This is the middle section of a small outdoor servo's housing; 100,000 are needed a year. Take Z = 0 at its lower seam and X = Y = 0 at the centre of its 40 x 20 mm outline, corner radius 1.5. The upper seam is at Z = 20. A bottom cover enters with a 37.5 x 17.5 mm spigot, 1.6 high. A gear deck of the same outline enters from above and rests at Z = 15.7; it needs support beside X = 10, where a bearing post puts up to 515 N on it sideways. A 17 mm motor stands on X = -9.8 from Z = -4.3 to 15.7 and must shed about 1.9 W. An 11 mm potentiometer hangs at X = 10. Four 2 mm screws pass at X = ±17.3, Y = ±7.3, each pulling 150 N. A 0.7 mm sealing cord lies round the inserts at each seam, against jets of water.

Heat and a constant outline both point to aluminium. I use a 6063-T6 extrusion, sawn to length, so the motor seat, two pillars and four screw ports all come from the die.

The seat is bored to 17.1 mm, which leaves 0.05 mm a side for glue and 1.45 mm of wall at the flanks. The pillars stand 1.2 mm in from the side walls at X = 10 and carry the deck beside its post. The 2.3 mm screw ports open inwards through 1.6 mm slits, so the die needs no thin free-standing cores.

Only the ends need accurate depths, and they are milled. Rebates of 37.7 x 17.7 mm take the two inserts with 0.1 mm a side; the upper one ends at Z = 15.7, the lower at 1.6. Round each runs a gland 0.52 mm deep, which squeezes the cord by 26%, behind an outer lip 0.35 mm wide. The outer edges are broken by 0.1 mm, and the piece is anodised.

The model, in CadQuery:

```python
"""Middle case. Z counts from the servo's base, 7.7 mm below the lower seam."""

import cadquery as cq

CASE_L = 40
CASE_W = 20
CORNER_R = 1.5
LOWER_SEAM, UPPER_SEAM = 7.7, 27.7              # the covers' rims seat on the middle case here
SCREW_X, SCREW_Y = 17.3, 7.3
SCREWS = [(sx * SCREW_X, sy * SCREW_Y) for sx in (1, -1) for sy in (1, -1)]
SPIGOT_L = 37.5
SPIGOT_W = 17.5
REBATE_PLAY = 0.1
ROOM_L, ROOM_W, ROOM_R = SPIGOT_L + 2 * REBATE_PLAY, SPIGOT_W + 2 * REBATE_PLAY, 1.05   # rebates of the middle case
GASKET_DEPTH = 0.52
GASKET_LIP = 0.35
MOTOR_PINION, WHEEL_1 = (0.3, 9), (0.3, 51)     # module, teeth
PINION_3, OUTPUT_WHEEL = (0.4, 13), (0.4, 41)


def centres(pinion, wheel):
    return pinion[0] * (pinion[1] + wheel[1]) / 2


OUTPUT_X = 10
CENTRE_X = round(OUTPUT_X - centres(PINION_3, OUTPUT_WHEEL), 3)
MOTOR_X = round(CENTRE_X - centres(MOTOR_PINION, WHEEL_1), 3)
DECK_Z = 23.4
MIDDLE_BREAK = 0.1
MIDDLE_WALL, SEAT_WALL, PORT_D, PORT_WALL, PORT_SLIT = 1.5, 1.2, 2.3, 0.9, 1.6
LOWER_LEDGE = 9.3
PILLAR_W, PILLAR_T = 2.4, 1.2                                                    # under the deck, on each side of its post
MOTOR_D = 17
SEAT_D = MOTOR_D + 0.1


def level(z):
    return cq.Workplane("XY", origin=(0, 0, z))


def rounded_blocks(z, height, length, width, corner, points=((0, 0),)):
    """Blocks with rounded upright edges, one on each point."""
    return level(z).pushPoints(points).rect(length, width).extrude(height).edges("|Z").fillet(corner)


def corner_posts(radius, height):
    """Four round screw posts, each run out into its corner of the case."""
    points = [(x + 2 * x / abs(x), y + 2 * y / abs(y)) for x, y in SCREWS]
    return rounded_blocks(LOWER_SEAM, height, 2 * radius + 4, 2 * radius + 4, radius, points)


def middle_section(height, seat=SEAT_D):
    """The extruded profile: a round motor seat, a bay for the potentiometer with two pillars, and four open screw ports."""
    bay_end, bay_side = CASE_L / 2 - MIDDLE_WALL, CASE_W / 2 - MIDDLE_WALL
    bay = (
        level(LOWER_SEAM)
        .moveTo((MOTOR_X + bay_end) / 2, 0)
        .rect(bay_end - MOTOR_X, 2 * bay_side)
        .extrude(height)
        .cut(level(LOWER_SEAM).moveTo(MOTOR_X, 0).circle(SEAT_D / 2 + SEAT_WALL).extrude(height))
        .cut(corner_posts(PORT_D / 2 + PORT_WALL, height))
        .edges("|Z").edges("<X").fillet(0.6)
    )
    pillars = rounded_blocks(
        LOWER_SEAM, height, PILLAR_W, 2 * PILLAR_T, 0.5, [(OUTPUT_X, -bay_side), (OUTPUT_X, bay_side)]
    )
    section = (
        rounded_blocks(LOWER_SEAM, height, CASE_L, CASE_W, CORNER_R)
        .cut(bay.cut(pillars))
        .cut(level(LOWER_SEAM).moveTo(MOTOR_X, 0).circle(seat / 2).extrude(height))
    )
    for x, y in SCREWS:
        angle = 180 + 45 * y / abs(y) if x > 0 else -45 * y / abs(y)
        port = (
            cq.Workplane("XY", origin=(x, y, LOWER_SEAM))
            .transformed(rotate=(0, 0, angle))
            .circle(PORT_D / 2)
            .extrude(height)
            .moveTo(1.5, 0)
            .rect(3, PORT_SLIT)
            .extrude(height)
        )
        section = section.cut(port)
    return section


case = middle_section(UPPER_SEAM - LOWER_SEAM)
rims = [edge for face in case.faces("<Z or >Z").vals() for edge in face.outerWire().Edges()]
case = case.newObject(rims).chamfer(MIDDLE_BREAK)

# At each end a gland for the gasket, and a rebate for the deck or the bottom cover's spigot
for seam, ledge, way in ((UPPER_SEAM, DECK_Z, -1), (LOWER_SEAM, LOWER_LEDGE, 1)):
    case = case.cut(
        rounded_blocks(
            seam, way * GASKET_DEPTH, CASE_L - 2 * GASKET_LIP, CASE_W - 2 * GASKET_LIP, CORNER_R - GASKET_LIP
        )
    )
    case = case.cut(rounded_blocks(seam, ledge - seam, ROOM_L, ROOM_W, ROOM_R))

result = case
```
